- Carries samples inside a bench vacuum desiccator. Water vapour must pass through it, and samples below should stay visible.
- Load: four 90 mm dishes in a square, 30 N in all, evenly spread, for days.
- It slides in from the front on one rail each side. The rails' tips are 189 mm apart at mid-length and run from 58 to 175 mm behind the door's sealing face. Their tops rise outward by 1 degree.
- A guard over each rail, equally long, keeps a drawn shelf from tipping. Between rail and guard there are 7.4 mm at the shelf's edge.
- Room: 203.6 mm wide at the rear, and from 4.5 to 210 mm behind the sealing face.
- Full vacuum, 5 to 40 °C. It comes out without tools and is washed in mild detergent.
- 6,000 a year.

Four dishes need 180 x 180 mm, and the plate nearly fills the room: 202 x 204 mm, flat on top. I mould it in clear PC, which shows the samples below and stands water vapour and mild detergent. At 6,000 a year a simple two-plate mould pays.

The rails rise outward, so the shelf rests on its edges and spans 202 mm. The dishes centre 45 mm from the middle, so the bending moment is 15 x (101 - 45) = 840 N·mm. A plain 3 mm plate would sag about 3 mm; ribs 3.5 mm deep beneath it halve that. Stress at their lower edges is 840 / 200 = 4.2 MPa, low enough for PC to bear for days. The ribs are 1.8 mm thick, thinner than the plate, to limit sink marks.

The height of 6.5 mm leaves 0.9 mm under the guards. A rim round the underside gives the rails an unbroken edge to slide on.

Vapour passes through 36 holes of 4 mm and 25 of 3 mm. The smaller ones sit at the rib crossings and core out the lumps there.

The model, in CadQuery:

```python
"""Shelf, the way up it is used. The origin is the middle of its underside, 107.5 mm behind the door's sealing face when the shelf is in place."""

import cadquery as cq

DRAFT = 1
SHELF_W, SHELF_L, SHELF_H, SHELF_T = 202, 204, 6.5, 3
SHELF_RIM, SHELF_RIB, SHELF_R, SHELF_CELLS, SHELF_HOLE_D = 2.5, 1.8, 4, 6, 4

pitch = [(size - 2 * SHELF_RIM + SHELF_RIB) / SHELF_CELLS for size in (SHELF_W, SHELF_L)]

outline = cq.Sketch().rect(SHELF_W, SHELF_L).vertices().fillet(SHELF_R + SHELF_RIM).reset()
shelf = cq.Workplane("XY").placeSketch(outline).extrude(SHELF_H, taper=DRAFT)

pocket = (
    cq.Sketch()
    .rect(pitch[0] - SHELF_RIB, pitch[1] - SHELF_RIB)
    .vertices()
    .fillet(SHELF_R)
    .reset()
)
cell = cq.Workplane("XY").placeSketch(pocket).extrude(SHELF_H - SHELF_T, taper=DRAFT).val()
cells = (
    cq.Workplane("XY")
    .rarray(*pitch, SHELF_CELLS, SHELF_CELLS)
    .eachpoint(lambda loc: cell.moved(loc))
)

cell_holes = (
    cq.Workplane("XY")
    .rarray(*pitch, SHELF_CELLS, SHELF_CELLS)
    .circle(SHELF_HOLE_D / 2)
    .extrude(SHELF_H, taper=DRAFT)
)
rib_holes = (
    cq.Workplane("XY")
    .rarray(*pitch, SHELF_CELLS - 1, SHELF_CELLS - 1)
    .circle(SHELF_HOLE_D / 2 - 0.5)
    .extrude(SHELF_H, taper=DRAFT)
)

result = shelf.cut(cells).cut(cell_holes).cut(rib_holes)
```
